This piece carries the torque of a robot's shoulder gearbox into the ear of the column.

- Datum: the ear's outer face, z = 0, z pointing outwards, on the joint's axis.
- Gearbox output: 84 mm across, its face at z = −7, with eight M8 threads on a 55 mm circle.
- Gearbox housing: turns against the output. Its screw heads reach up to z = −11 within a 111 mm circle.
- Column ear, cast aluminium: a 114 mm bore, and sixteen M4 threads on a 123 mm circle.
- A round cap, 134 mm across, covers the piece and is held by one central M6 screw.
- Torque: 281 N m continuous, 459 N m peak, both ways.
- The edge stays visible and is splashed with drinks and rinsing water.
- Quantity: 1,000 a year.

All 459 N m crosses this disc through two screw circles. Each M8 sees 459 / (8 × 0.0275) = 2.1 kN and each M4 459 / (16 × 0.0615) = 0.47 kN, which the clamped faces can carry by friction.

I turn it from 303 stainless, because its rim is seen and gets wet. Spigot and recess are cut in one chucking and so run true to each other. The 84 mm recess, 2 mm deep, centres the plate on the gearbox. The spigot is 113.88 mm, 0.12 mm under the ear's bore, so that the plate follows the gearbox instead of forcing it sideways. It ends at z = −9, 2 mm above the turning screw heads.

The rim is 7 mm thick and as wide as the cap. Both sets of heads are sunk, which lets the cap lie flat: 5.5 mm of steel stays under the M8 heads and 2.8 mm under the M4. The cap's thread is tapped through the centre.

CAD program (CadQuery, mm):

```python
"""A2 output plate."""

import cadquery as cq

CLEAR = {4: 4.5, 8: 9}
COUNTERBORE = {4: 8, 8: 14}
PILOT = 2
od, out_d, out_pcd, out_n, out_m = 112, 84, 55, 8, 8
SPIGOT_PLAY = 0.12  # in the large milled bores of the ears
PLATE_RIM = 7
PLATE_SPIGOT = 9
CAP_D, PLATE_PCD, PLATE_SCREWS = 134, 123, 16
EASED = 0.4  # lead-in chamfer on every square outside corner

# z = 0 is the ear's outer face.
rim = cq.Workplane("XY").circle(CAP_D / 2).extrude(PLATE_RIM).edges("%CIRCLE").chamfer(EASED)

spigot = (
    cq.Workplane("XY")
    .circle((od + 2 - SPIGOT_PLAY) / 2)
    .extrude(-PLATE_SPIGOT)
    .faces("<Z")
    .workplane(origin=(0, 0, 0))
    .circle(out_d / 2)
    .cutBlind(-PILOT)
    .faces("<Z")
    .edges()
    .chamfer(EASED)
)

plate = rim.union(spigot)

# output screws
plate = (
    plate.faces(">Z")
    .workplane(origin=(0, 0, 0))
    .polarArray(out_pcd / 2, 180 / out_n, 360, out_n)
    .cboreHole(CLEAR[out_m], COUNTERBORE[out_m], out_m + 0.5)
)

# ear screws
plate = (
    plate.faces(">Z")
    .workplane(origin=(0, 0, 0))
    .polarArray(PLATE_PCD / 2, 180 / PLATE_SCREWS, 360, PLATE_SCREWS)
    .cboreHole(CLEAR[4], COUNTERBORE[4], 4.2)
)

# cap screw
plate = plate.faces(">Z").workplane(origin=(0, 0, 0)).hole(6)

result = plate
```
